This plate forms the coil-side face of a lifter's hollow lower leg. Depths count from the leg's top, widths from its centreline.

- The leg is 190 mm deep overall, with a 15 mm plate opposite. Its side walls are 220 apart outside, down to depth 1,340.
- A tongue with shims, 84 wide, enters from the top to depth 270.
- Two fork blocks, one on each side of the tongue, are welded between the plates down to depth 310. Each is 68 wide and fills the 160 between the plates. Bolt holes of 25 mm cross them in pairs, 46 in front of and behind the leg's middle, at depths 40, 130 and 220.
- A foot 200 wide comes out below. Its top is at depth 1,300, with a 25 radius at its heel.
- Two liners, 135 × 615, start at depth 625, centred 127.5 to each side. M8 screws: ±45 from each liner's centre, at depths 667.5, 932.5 and 1,197.5.
- Sensor carrier: M6 screws at ±42, depths 472, 860 and 1,215.
- Passing through: 30 mm sensors at 400, 545, 690 and 1,165; an 18 mm one at 1,235; a box 30 × 170 at 860.
- Load: 172 kN, 199 mm in front of the leg's middle.
- 50 a year, welded in.

The load bends the leg so that this face is in tension. Counting only the two plates, 175 mm apart, the pull is 172 × 199 / 175 + 86 = 282 kN. The weakest place is the narrow part at depth 400, where a 46 mm sensor hole leaves 174 mm. In 15 mm S355 that is 282,000 / 2,610 = 108 MPa, under a third of yield. The top notch leaves only 135 mm, which alone would see 282,000 / 2,025 = 139 MPa, but the fork blocks stand beside it. Even without the plates, and less a pair of bolt holes, they would carry the load at 34,200,000 / 396,000 + 172,000 / 14,960 = 98 MPa.

The outline is 220 wide at the top and spreads to 450 at depth 610, because the liners reach 195 to each side. It narrows to 404 at depth 1,340. The top notch is 85 wide with a 4 mm lead-in for the tongue. The bottom notch is 201 wide and ends at depth 1,273, 2 mm above the heel's radius.

Laser cutting makes the outline, the sensor holes and the 38 × 182 opening for the box in one go. The M6 and M8 threads are tapped through the plate, so liners and carrier come off from outside.

The model, in build123d:

```python
"""Inner plate."""

from build123d import *

TONGUE_T = 80
LEG_W = 220
PLATE_T = 15
CHEEK_T = 10
SHOULDER = 530
WIDE = 610
WING_END = 1340
WIDE_W = 450
WING_END_W = 404
NOTCH_DEEP = 280
FORK_SHIM_T = 2
FORK_LEAD_IN = 4
FORK_GAP = TONGUE_T + 2 * FORK_SHIM_T
SADDLE = 1260
PAD_T = 40
TOE = SADDLE + PAD_T
LINER_Y = 127.5
LINER_TOP = 625
LINER_L = 615
LINER_SCREWS = [(y, z) for y in (-45, 45) for z in (-265, 0, 265)]
FOOT_W = LEG_W - 2 * CHEEK_T
HEEL_R = 25
UPPER_EYE_AT = SADDLE - 25
UPPER_EYE_WAY_D = 22
SENSORS_AT = (400, 545, 690, 1165)  # the lowest sees coils from 730 across
STRIP_SCREWS = [(y, -depth) for y in (-42, 42) for depth in (472, 860, 1215)]
SPLITTER_AT = 860
SPLITTER_L = 170
SPLITTER_W = 30
DOWN = (Align.CENTER, Align.CENTER, Align.MAX)


def hole(d, depth):
    Cylinder(d / 2, depth, align=DOWN, mode=Mode.SUBTRACT)


def mirrored(half):
    """A symmetric outline from its right half."""
    return half + [(-a, b) for a, b in reversed(half) if a]


def leg_outline(lower):
    notch = FORK_GAP / 2 + 0.5
    return mirrored([(notch, -NOTCH_DEEP), (notch, -FORK_LEAD_IN), (notch + FORK_LEAD_IN, 0), (LEG_W / 2, 0), (LEG_W / 2, -SHOULDER), (WIDE_W / 2, -WIDE), (WING_END_W / 2, -WING_END), *lower])


with BuildPart() as plate:
    with BuildSketch():
        Polygon(*reversed(leg_outline([(FOOT_W / 2 + 0.5, -WING_END), (FOOT_W / 2 + 0.5, HEEL_R + 2 - TOE)])), align=None)
        with Locations(*[(0, -depth) for depth in SENSORS_AT]):
            Circle(23, mode=Mode.SUBTRACT)
        with Locations((0, -UPPER_EYE_AT)):
            Circle(UPPER_EYE_WAY_D / 2, mode=Mode.SUBTRACT)
        with Locations((0, -SPLITTER_AT)):
            RectangleRounded(SPLITTER_W + 8, SPLITTER_L + 12, 12, mode=Mode.SUBTRACT)
    extrude(amount=PLATE_T)
    with Locations((0, 0, PLATE_T)):
        with Locations(*STRIP_SCREWS):
            hole(6, PLATE_T)
        with Locations(*[(s * LINER_Y + y, z - LINER_TOP - LINER_L / 2) for s in (1, -1) for y, z in LINER_SCREWS]):
            hole(8, PLATE_T)

result = plate.part
```
